- Carries the drive end of a tractor's belt-driven alternator and ties it to the engine.
- Datum: the pivot foot's front face; stations run rearward. Angles are seen from the rear, 90° on top.
- Bearing 6203 (17 × 40 × 12) at 3 to 15 mm locates the shaft. Behind it lies a retainer plate with M4 threads at 25.5 mm radius, 90, 210 and 330°.
- Stator: 112.95 mm across, front face at 31 mm. Its end turns reach forward to 20 mm, within 53 mm radius.
- Three M5 clamping bolts at 59.5 mm radius, 90, 210 and 330°.
- M12 pivot bolt at 82 mm radius, 330°; foot 17 mm wide, then a 30 mm bracket boss. M8 strap bolt at 82 mm, 150°.
- A fan ahead, 96 mm across and ending at −4 mm, draws cooling air out forward.
- Bearing load 823 N, any direction; 10 g vibration; dusty air at 45 °C.
- 30,000 a year.

The housing must hold a bearing under 823 N, centre the stator and still let the air out. At 30,000 a year a die casting in A380 pays. All shapes open along the shaft, so the die needs no slides.

- **Three spokes, 21.5 mm wide,** stand at the bolts' angles. Load runs straight from hub to bolt, and at 330° on into the foot. A rib behind each is 9 mm high at the hub, where the overhung belt bends it most, and 2 mm at the drum.
- **Three windows** between 24.5 and 50 mm radius face the fan.
- **Turned seats:** 40 mm for the bearing and 113 mm, 2 mm deep, for the stator. The hub ends at 14.8 mm, 0.2 mm short of the bearing, so the retainer presses on the outer ring and not on the hub.
- **Pockets behind foot and ear** leave walls of about 3 mm, close to the drum's 2 mm, so thick lumps do not shrink into pores.
- **Bolt holes** are cast, widening from 5.5 to 8 mm. Pivot, strap and retainer holes are drilled.

The part in build123d (millimetres):

```python
"""Front housing."""

import math
from build123d import *

RIM_R, SPIGOT_D = 59, 113
BOLT_CIRCLE_R = 59.5
BOLT_ANGLES = (90, 210, 330)
BOLT_HOLE = 5.5
FOOT_ANGLE, EAR_ANGLE, MOUNT_R = 330, 150, 82
FRONT_FOOT_WIDTH = 17
FOOT_R, FOOT_FLANK, FOOT_PAD_R, PIVOT_HOLE = 11.5, 17, 9, 13
LUG_FLANK, FOOT_LUG_R, LUG_MOUTH_D = 15, 6.5, 8
DRAFT, CORE_DRAFT, STOCK, HOLE_CHAMFER = 1.5, 2, 0.5, 0.5
FACE_AT, FACE_R, FACE_ROUND = 0.7, 55.6, 1.8
FRONT_STEP_AT, FRONT_RIM_AT = 28, 33
FRONT_LUG_R, LUG_BLEND = 6.6, 3
FLUTE_AT, FLUTE_R, FLUTE_WIDTH, FOOT_FLUTE, EAR_FLUTE = 5.2, 51, 8, (6.5, 17), (-14, 14)  # inside the drum, from angle to angle
FRONT_FOOT_REAR, ARM_ROUND = 14.2, 1.2
ARM_WALL, ARM_FLOOR_AT = 3, 3.7  # round the pockets behind foot and ear
EAR_R, EAR_FLANK, EAR_HOLE = 9.5, 20.5, 9  # hole for an M8 strap bolt
EAR_FRONT, EAR_FACE_AT, EAR_REAR, EAR_BLEND = -1.3, 1.2, 11.5, 2
WINDOW_IN_R, WINDOW_OUT_R, WINDOW_CORNER = 24.5, 50, 4.5
SPOKES, SPOKE_WIDTH, SPOKE_REAR = len(BOLT_ANGLES), 21.5, 4.7
SPOKE_RIB, RETAINER_BOSS_R = (3, 9, 2), 4.5  # the rib's width, and its height at hub and drum
FRONT_ROOM_R = 54.6
FRONT_HUB_R, FRONT_LIP_BORE = 23, 28
RETAINER_CIRCLE_R = 25.5
RETAINER_HOLE = 4.5
CORE_FRONT = 31
FRONT_BEARING = (17, 40, 12)
FRONT_BEARING_AT = 3
RETAINER_AT = FRONT_BEARING_AT + FRONT_BEARING[2]
FRONT_HUB_END = RETAINER_AT - 0.2  # the retainer bears on the front bearing's outer ring
MOUNT_HOLES = [(MOUNT_R, FOOT_ANGLE, PIVOT_HOLE, 0, FRONT_FOOT_WIDTH), (MOUNT_R, EAR_ANGLE, EAR_HOLE, EAR_FRONT, EAR_REAR)]
FRONT_HOLES = MOUNT_HOLES + [(RETAINER_CIRCLE_R, a, RETAINER_HOLE, FACE_AT, FRONT_HUB_END) for a in BOLT_ANGLES]
LOW = (Align.CENTER, Align.CENTER, Align.MIN)


def tan(degrees):
    return math.tan(math.radians(degrees))


def polar(radius, angle):
    return radius * math.cos(math.radians(angle)), radius * math.sin(math.radians(angle))


def across(station, angle=0):
    """The plane square to the shaft at a station, with its x toward the angle."""
    return Plane((0, 0, station), x_dir=(*polar(1, angle), 0), z_dir=(0, 0, 1))


def along(angle):
    """The plane through the shaft's axis: x is the radius toward the angle, y the station."""
    return Plane((0, 0, 0), x_dir=(*polar(1, angle), 0), z_dir=(*polar(1, angle - 90), 0))


def outline(corners, plane=Plane.XZ):
    """A closed sketch through corners (x, y); a third number rounds that corner."""
    with BuildSketch(plane) as sketch:
        area = sum(a[0] * b[1] - a[1] * b[0] for a, b in zip(corners, corners[1:] + corners[:1]))
        Polygon(*[c[:2] for c in (corners if area > 0 else corners[::-1])], align=None)
        for x, y, radius in (c for c in corners if len(c) == 3):
            fillet(sketch.vertices().sort_by_distance((x, y, 0))[0], radius)
    return sketch.sketch


def symmetric(corners):
    """The corners of a right half, followed by those of its mirror image."""
    return corners + [(-x, *rest) for x, *rest in reversed(corners)]


def arm(reach, radius, flank, angle=0, start=40):
    """A lug, foot or ear: a round end at reach from the axis, and straight flanks that spread toward the axis."""
    dx, dy = polar(radius, 90 - flank)
    root = dy + (reach + dx - start) * tan(flank)
    with BuildSketch(across(0, angle)) as sketch:
        with BuildLine():
            Polyline((reach + dx, dy), (start, root), (start, -root), (reach + dx, -dy))
            ThreePointArc((reach + dx, -dy), (reach + radius, 0), (reach + dx, dy))
        make_face()
    return sketch.sketch


def curved_slot(radius, middle, arc, width):
    """A round-ended slot about the shaft's axis."""
    with BuildSketch() as sketch:
        with BuildLine(mode=Mode.PRIVATE):
            path = CenterArc((0, 0), radius, middle - arc / 2, arc)
        SlotArc(path, width)
    return sketch.sketch


def drafted(sketch, amount, taper):
    """A prism from each face of the sketch, whose walls lean in by taper as they leave it."""
    prisms = []
    for face in sketch.faces():
        pull = face.normal_at() * math.copysign(1, amount)
        with BuildPart() as prism:
            extrude(face, amount)
            draft([f for f in prism.faces() if abs(f.normal_at().dot(pull)) < 0.5], Plane(face.center(), z_dir=pull), taper)
        prisms.append(prism.part)
    return prisms


def pocket_core(sketch, amount):
    """The steel that forms a pocket, from its floor, with draft and a rounded edge."""
    with BuildPart() as part:
        add(drafted(sketch, amount, -CORE_DRAFT))
        fillet(faces_at(part, sketch.vertices()[0].Z).edges(), 0.8)
    return part.part


def rib(start, end, width, start_height, end_height):
    """A cast rib along x, with draft, a rounded crest that may slope, and fillets at its root."""
    top = start_height + 1
    flank = [(width / 2 + 1.5, -0.5), (width / 2 + 1.5, 0), (width / 2, 0, 1), (width / 2 - top * tan(3), top)]
    with BuildPart() as part:
        extrude(outline(symmetric(flank), Plane.YZ.offset(start)), end - start)
        split(bisect_by=Plane((start, 0, start_height), z_dir=(start_height - end_height, 0, end - start)), keep=Keep.BOTTOM)
        fillet(part.faces().sort_by(Axis.Z)[-1].edges().sort_by(SortBy.LENGTH)[-2:], 0.8)
    return part.part


def cast_boss(radius, height):
    """A round boss with draft and a fillet at its root."""
    root = radius + height * tan(3)
    with BuildPart() as part:
        revolve(outline([(0, -0.5), (root + 1.1, -0.5), (root + 1.1, 0), (root, 0, 1), (radius, height), (0, height)], along(180)))
    return part.part


def faces_at(part, z):
    return part.faces().filter_by(Plane.XY).filter_by_position(Axis.Z, z - 0.01, z + 0.01)


def drum_flutes():
    """They thin the drum's wall from within where foot and ear meet it."""
    with BuildSketch(across(FLUTE_AT)) as flutes:
        for angle, side, (start, end) in ((FOOT_ANGLE, -1, FOOT_FLUTE), (FOOT_ANGLE, 1, FOOT_FLUTE), (EAR_ANGLE, 1, EAR_FLUTE)):
            add(curved_slot(FLUTE_R, angle + side * (start + end) / 2, end - start, FLUTE_WIDTH))
    return pocket_core(flutes.sketch, FRONT_RIM_AT - FLUTE_AT)


def front_casting():
    seat_r, lip_r = FRONT_BEARING[1] / 2 - STOCK, FRONT_LIP_BORE / 2 - STOCK
    with BuildPart() as part:
        # Drum with its bolt lugs and pivot foot
        with BuildSketch(across(FACE_AT), mode=Mode.PRIVATE) as face:
            Circle(FACE_R)
            add([arm(BOLT_CIRCLE_R, FRONT_LUG_R, LUG_FLANK, a) for a in BOLT_ANGLES if a != FOOT_ANGLE])
            add(arm(MOUNT_R, FOOT_R, FOOT_FLANK, FOOT_ANGLE))
            fillet([v for v in face.edges().filter_by(GeomType.LINE).vertices() if math.hypot(v.X, v.Y) < FACE_R + 0.1], LUG_BLEND)
        add(drafted(face.sketch, FRONT_RIM_AT - FACE_AT, -DRAFT))
        fillet(faces_at(part, FACE_AT).edges(), FACE_ROUND)

        # The adjusting ear stands a little behind the drum's face
        with BuildPart(mode=Mode.PRIVATE) as ear:
            add(drafted(across(EAR_FACE_AT, EAR_ANGLE) * arm(MOUNT_R, EAR_R, EAR_FLANK), FRONT_RIM_AT - EAR_FACE_AT, -DRAFT))
            fillet(faces_at(ear, EAR_FACE_AT).edges(), FACE_ROUND)
        add(ear.part)
        fillet([e for e in part.edges(Select.NEW) if e.center().Z < FRONT_STEP_AT], EAR_BLEND)

        # Behind the foot and the ear only a pad as high as the rim is left
        for angle, station in ((FOOT_ANGLE, FRONT_FOOT_REAR), (EAR_ANGLE, EAR_REAR)):
            with BuildSketch(across(FRONT_RIM_AT, angle), mode=Mode.PRIVATE) as behind:
                with Locations((MOUNT_R - FOOT_R, 0)):
                    Rectangle(RIM_R, RIM_R)
                Circle(RIM_R, mode=Mode.SUBTRACT)
                if angle in BOLT_ANGLES:
                    add(arm(BOLT_CIRCLE_R, FOOT_LUG_R, LUG_FLANK), mode=Mode.SUBTRACT)
                    fillet([v for v in behind.vertices() if abs(math.hypot(v.X, v.Y) - RIM_R) < 0.1 and abs(v.Y) < 15], 2.5)
            with BuildPart(mode=Mode.PRIVATE) as relief:
                add(drafted(behind.sketch, station - FRONT_RIM_AT, 1))
                fillet([e for e in faces_at(relief, station).edges() if math.hypot((e @ 0.5).X, (e @ 0.5).Y) < RIM_R + 10], 1.5)
            add(relief.part, mode=Mode.SUBTRACT)
            arm_back = faces_at(part, station).sort_by_distance((*polar(MOUNT_R, angle), station))[0]
            fillet([e for e in arm_back.edges() if max(math.hypot(v.X, v.Y) for v in e.vertices()) > MOUNT_R - 5], ARM_ROUND)

        # Rim round the stator's spigot
        step_r = RIM_R - (FRONT_RIM_AT - FRONT_STEP_AT) * tan(DRAFT)
        revolve(outline([(FACE_R, FRONT_STEP_AT - 5), (FACE_R + 0.9, FRONT_STEP_AT - 1.2, 1.5), (step_r, FRONT_STEP_AT, 1.5), (RIM_R, FRONT_RIM_AT),
                         (FACE_R, FRONT_RIM_AT)], along(FOOT_ANGLE)))

        # The pivot's inner pad; pockets keep the walls of foot and ear even
        with Locations(across(FRONT_FOOT_REAR, FOOT_ANGLE) * Pos(MOUNT_R, 0)):
            add(cast_boss(FOOT_PAD_R, FRONT_FOOT_WIDTH - FRONT_FOOT_REAR))
        for angle, radius, flank, boss, station in ((FOOT_ANGLE, FOOT_R, FOOT_FLANK, FOOT_PAD_R + 0.9, FRONT_FOOT_REAR), (EAR_ANGLE, EAR_R, EAR_FLANK, EAR_R - 1, EAR_REAR)):
            with BuildSketch(across(ARM_FLOOR_AT, angle), mode=Mode.PRIVATE) as pocket:
                add(arm(MOUNT_R, radius - ARM_WALL, flank))
                Circle(RIM_R + 0.8, mode=Mode.SUBTRACT)
                with Locations((MOUNT_R, 0)):
                    Circle(boss, mode=Mode.SUBTRACT)
                if angle in BOLT_ANGLES:
                    with Locations((BOLT_CIRCLE_R, 0)):
                        Circle(FOOT_LUG_R + 0.8, mode=Mode.SUBTRACT)
                fillet([v for v in pocket.vertices() if abs(v.Y) > 1], 1.8)
            add(pocket_core(pocket.sketch, station + 2 - ARM_FLOOR_AT), mode=Mode.SUBTRACT)

        # Bosses of the pivot and the strap bolt
        with Locations(across(0, FOOT_ANGLE) * Pos(MOUNT_R, 0)):
            Cone(FOOT_R - 0.6, FOOT_R - 0.1, 3, align=LOW)
        fillet(faces_at(part, 0).edges(), 0.4)
        with Locations(across(EAR_FRONT, EAR_ANGLE) * Pos(MOUNT_R, 0)):
            Cone(EAR_R - 0.3, EAR_R - 0.1, 5, align=LOW)
        fillet(faces_at(part, EAR_FRONT).edges(), 0.6)

        # Room for the end turns, round the bearing hub
        revolve(outline([
            (0, 0), (lip_r - 0.2, 0), (lip_r, FRONT_BEARING_AT + STOCK), (seat_r - 0.3, FRONT_BEARING_AT + STOCK, 0.8), (seat_r + 0.2, FRONT_HUB_END),
            (FRONT_HUB_R, FRONT_HUB_END, 1), (FRONT_HUB_R + 0.5, SPOKE_REAR), (FRONT_ROOM_R - 1, SPOKE_REAR, 2), (FRONT_ROOM_R, FRONT_RIM_AT),
            (0, FRONT_RIM_AT)]), mode=Mode.SUBTRACT)
        add(drum_flutes(), mode=Mode.SUBTRACT)

        # Three air windows between the spokes
        with BuildSketch(across(FACE_AT, BOLT_ANGLES[0])) as windows:
            Circle(WINDOW_OUT_R)
            Circle(WINDOW_IN_R, mode=Mode.SUBTRACT)
            with PolarLocations(FACE_R / 2, SPOKES):
                Rectangle(FACE_R, SPOKE_WIDTH, mode=Mode.SUBTRACT)
            fillet(windows.vertices(), WINDOW_CORNER)
        extrude(amount=SPOKE_REAR, taper=3, mode=Mode.SUBTRACT)
        fillet(faces_at(part, FACE_AT).sort_by(SortBy.AREA)[-1].inner_wires().sort_by(SortBy.LENGTH)[-3:].edges(), 1.2)

        # A rib and a retainer screw's boss behind each spoke
        for angle in BOLT_ANGLES:
            with Locations(across(SPOKE_REAR, angle)):
                add(rib(RETAINER_CIRCLE_R, FRONT_ROOM_R, *SPOKE_RIB))
            with Locations(across(SPOKE_REAR, angle) * Pos(RETAINER_CIRCLE_R, 0)):
                add(cast_boss(RETAINER_BOSS_R, FRONT_HUB_END - SPOKE_REAR))

        # Cored holes; those of the bolts are cast to size and widen toward the rim
        with Locations(*[(*polar(BOLT_CIRCLE_R, a), FACE_AT) for a in BOLT_ANGLES]):
            Cone(BOLT_HOLE / 2, LUG_MOUTH_D / 2, FRONT_RIM_AT - FACE_AT, align=LOW, mode=Mode.SUBTRACT)
        for radius, angle, d, front, rear in FRONT_HOLES:
            with Locations((*polar(radius, angle), front)):
                Cone(d / 2 - 0.7, d / 2 - 0.25, rear - front, align=LOW, mode=Mode.SUBTRACT)
    return part.part


def seat_profile(d, mouth, floor):
    """A turned seat with its lead-in, as radius and station from the mouth to the floor."""
    return [(d / 2 + 0.4, mouth), (d / 2, mouth + math.copysign(0.6, floor - mouth)), (d / 2, floor)]


lip_r = FRONT_LIP_BORE / 2
with BuildPart() as part:
    add(front_casting())

    # The stator's spigot and the bearing's seat
    revolve(outline([(0, FRONT_RIM_AT), *seat_profile(SPIGOT_D, FRONT_RIM_AT, CORE_FRONT), (0, CORE_FRONT)]), mode=Mode.SUBTRACT)
    revolve(outline([(0, FRONT_HUB_END), *seat_profile(FRONT_BEARING[1], FRONT_HUB_END, FRONT_BEARING_AT), (lip_r, FRONT_BEARING_AT), (lip_r, 0), (0, 0)]),
            mode=Mode.SUBTRACT)

    # Drilled holes; those of the mounting bolts have a lead-in
    for radius, angle, d, *_ in FRONT_HOLES:
        with Locations(polar(radius, angle)):
            Hole(d / 2)
    for *_, front, _ in MOUNT_HOLES:
        chamfer(faces_at(part, front)[0].inner_wires().edges(), HOLE_CHAMFER)

result = part.part
```
